This part locks the stationary jaw plate down in its seat and must come out whenever the plate is changed. One per crusher, 20 a year.

It sits in front of an upright steel land. Above is a level stop, 88.9 mm deep and 1,060 mm wide. Below is the jaw plate's upper end, 1,190 mm wide: it starts 92.3 mm under the stop at the land, and falls away toward the chamber at 18 degrees.

Three M36 square-head bolts, 55 mm across flats, run through the land 48 mm below the stop, at the middle and 276 mm to each side. They are tightened from behind the wall, where nobody can hold the heads. Keep 15 mm of travel for tightening.

The squeeze is 0.8 MN at most: 0.40 MN of lift from the rock and as much clamping. Lumps slide down over the front. Stay within 190 mm of the land, behind the tooth crests, and between side liners 1,200 mm apart.

The gap widens toward the chamber, so a bar of the same taper tightens as the bolts pull it in. Rock slides over its front, so I take wear steel of 450 HB, saw it from bar and mill the slope.

The wedge is 1,190 mm long, like the jaw plate's end, and 135 mm thick. It grows from 97 mm high at the back to 141 mm in front. When first fitted, its back stands 15 mm off the land. Drawing in those 15 mm would press the plate down by 15 x tan 18° = 4.9 mm, which takes up casting errors and settling.

At 18 degrees it can still be freed. Even without friction the squeeze pushes it out with only 0.8 MN x tan 18° = 0.26 MN, or 106 MPa in three M36 bolts of 817 mm² each.

The heads sit in square pockets, 58 mm wide and 22.5 mm deep. They cannot turn there, and they lie flush, out of the rock's path.

The wedge weighs about 145 kg, and rust and dust can hold it in its gap, where a plain front would leave nothing to pull or lift it by. So its front has two M24 threads, 50 mm deep, 138 mm to each side of the middle and 48 mm below its top, midway between the bolts. With the nuts slackened but still on, a puller that stands on the stop and the jaw plate breaks the wedge loose. The bolts then keep it from sliding down its slope into the chamber while two lifting eyes take the puller's place. Only when these hang from the crane do nuts and bolts come off, and the eyes carry the wedge out. Greased plugs, sunk below the face, keep the threads clean while the crusher runs.

CAD program (build123d, mm):

```python
"""Fixed wedge."""

from math import cos, radians, sin, tan
from build123d import *

WALL_T = 152.4
FRONT_X = 415
PLATE_W = 1190
DOVETAIL = 15
FIXED_Z = 160
FIXED_L = 1700
FIXED_LEAN = 3
BACKING_T = 28
FRONT_BACK = FRONT_X + WALL_T
FIXED_X = FRONT_BACK + BACKING_T
ABUTMENT_Z = 1950
WEDGE_DRAW, FIXED_WEDGE_T, HEAD_PLAY, HEAD_POCKET_R = 15, 150, 3, 7
FIXED_BOLT_YS = (-276, 0, 276)
FIXED_BOLT_Z = 1902
FIXED_EYE_YS = (-138, 138)
EYE_DEPTH = {16: 36, 24: 50}  # of the holes for eye bolts and for pullers, by thread
METRIC = {
    6: (10, 4, 5.2, 3.2, 6.4, 12, 1.6, 6.6),
    8: (13, 5.3, 6.8, 4, 8.4, 16, 1.6, 9),
    12: (18, 7.5, 10.8, 6, 13, 24, 2.5, 13.5),
    16: (24, 10, 14.8, 8, 17, 30, 3, 17.5),
    20: (30, 12.5, 18, 10, 21, 37, 3, 22),
    24: (36, 15, 21.5, 12, 25, 44, 4, 26),
    30: (46, 18.7, 25.6, 15, 31, 56, 4, 33),
    36: (55, 22.5, 31, 18, 37, 66, 5, 39),
    48: (75, 30, 38, 24, 52, 92, 8, 52),
}
FLATS, HEAD_H, NUT_H, THIN_H, WASHER_BORE, WASHER_D, WASHER_T, CLEAR = ({d: row[k] for d, row in METRIC.items()} for k in range(8))


def slanted(origin, angle, u, v=0):
    """The point u along and v across a line that leaves origin at angle."""
    c, s = cos(radians(angle)), sin(radians(angle))
    return origin[0] + u * c - v * s, origin[1] + u * s + v * c


FIXED_MIDDLE, FIXED_TOP = (slanted((FIXED_X, FIXED_Z), 90 - FIXED_LEAN, length) for length in (FIXED_L / 2, FIXED_L))


def outline(corners, plane=Plane.XY):
    """A closed sketch through corners (u, v) or (u, v, radius)."""
    with BuildSketch(plane) as sketch:
        Polygon(*[c[:2] for c in corners], align=None)
        for u, v, radius in (c for c in corners if len(c) == 3):
            fillet(sketch.vertices().sort_by_distance((u, v, 0))[0], radius)
    return sketch.sketch


def side_view(y=0):
    return Plane.XZ.offset(-y)


def cut_head_pockets(places, z, d, depth):
    """Square pockets under the face at z, which keep the bolts' heads from turning, and the bolts' holes."""
    with Locations(*[(*p, z) for p in places]):
        add(head_room(d, depth), mode=Mode.SUBTRACT)
        Hole(CLEAR[d] / 2)


def head_room(d, depth):
    with BuildPart() as room:
        with BuildSketch():
            RectangleRounded(FLATS[d] + HEAD_PLAY, FLATS[d] + HEAD_PLAY, HEAD_POCKET_R)
        extrude(amount=-depth)
    return room.part


def jaw_wedge(width, body, angle, bolt_at, bolt_ys):
    """x = 0 bears on the abutment, the slope on the jaw plate's dovetail; z = 0 is the land behind it."""
    slope = tan(radians(angle))
    corners = [(0, WEDGE_DRAW), (width + WEDGE_DRAW * slope, WEDGE_DRAW), (width + body * slope, body), (0, body)]
    with BuildPart() as wedge:
        extrude(outline(corners, side_view()), PLATE_W / 2, both=True)
        cut_head_pockets([(bolt_at, y) for y in bolt_ys], body, 36, HEAD_H[36])
    return wedge.part


FIXED_WEDGE = (ABUTMENT_Z - FIXED_TOP[1], FIXED_WEDGE_T, DOVETAIL + FIXED_LEAN, ABUTMENT_Z - FIXED_BOLT_Z, FIXED_BOLT_YS)


def make_fixed_wedge():
    with BuildPart() as wedge:
        add(jaw_wedge(*FIXED_WEDGE))
        with Locations(*[(ABUTMENT_Z - FIXED_BOLT_Z, y, FIXED_WEDGE_T) for y in FIXED_EYE_YS]):  # M24, for a puller and lifting eyes; plugged while the crusher runs
            Cylinder(24 / 2, EYE_DEPTH[24], align=(Align.CENTER, Align.CENTER, Align.MAX), mode=Mode.SUBTRACT)
    return wedge.part


result = make_fixed_wedge()
```
